A lever at the elbow of a palletizing robot turns on a 65 mm shaft in two tapered-roller bearings, 65 x 100 x 23 mm. Their outer rings rest against the two sides of a shoulder in the lever, 12 mm long with a 90 mm bore. Something must keep the inner rings apart on the shaft, so that clamping them gives the right preload. The inner rings' facing ends are about 73 mm across, and the rollers' cages reach a little way into the shoulder's bore. The shaft has a 2 mm chamfer and is pushed in last, through everything at once, when nobody can reach this part to line it up. One per robot, 60 a year.

Its length sets the preload, so the ring is turned from C45 tube and its ends are ground to suit each pair of bearings, at 12 mm nominal.

The bore is 65.2 mm, which slides over the shaft easily. A plain ring of that bore would drop in the 90 mm shoulder before the shaft arrives and block it. A collar of 88 mm round the middle prevents that: the ring can sink by only 1 mm, and the shaft's 2 mm chamfer lifts it back.

The collar keeps 4 mm away from each end. There the ring is 72 mm across, about the most that bearing catalogues allow on this side, which leaves a wall of 3.4 mm to back the inner rings. At 75 mm it would back them fully but stand 1 mm proud of them all round, where the cages could rub on it. It is blackened against rust.

CAD program (build123d, mm):

```python
"""Bell distance ring."""

from build123d import *

ELBOW_D = 65
DISTANCE_D = 72   # within the inner rings' ends, clear of the cages
COLLAR_D = 88
COLLAR_FROM = 4
BELL_RING = 12


def broken(section):
    """A half section whose third numbers, chamfers, are worked in."""
    points = []
    for k, node in enumerate(section):
        at, beside = Vector(*node[:2]), (section[k - 1], section[(k + 1) % len(section)])
        points += [tuple(at + (Vector(*n[:2]) - at).normalized() * node[2])[:2] for n in beside] if len(node) > 2 else [node]
    return points


def turned(section):
    """The sketch that a turned piece is revolved from."""
    return Plane.XZ * Face(Wire.make_polygon(broken(section)))


def machine(*features):
    """Cuts holes into the part that is being built."""
    add([s for f in features for s in f.solids()], mode=Mode.SUBTRACT)


def collared(length):
    inner, outer, collar = (ELBOW_D + 0.2) / 2, DISTANCE_D / 2, COLLAR_D / 2
    return [(inner, 0, 0.5), (outer, 0, 0.5), (outer, COLLAR_FROM), (collar, COLLAR_FROM, 0.5), (collar, length - COLLAR_FROM, 0.5), (outer, length - COLLAR_FROM), (outer, length, 0.5), (inner, length, 0.5)]


BELL_RING_SECTION = collared(BELL_RING)


def lathe_piece(section, *holes):
    with BuildPart() as piece:
        revolve(turned(section), Axis.Z)
        if holes:
            machine(*holes)
    return piece.part


result = lathe_piece(BELL_RING_SECTION)
```
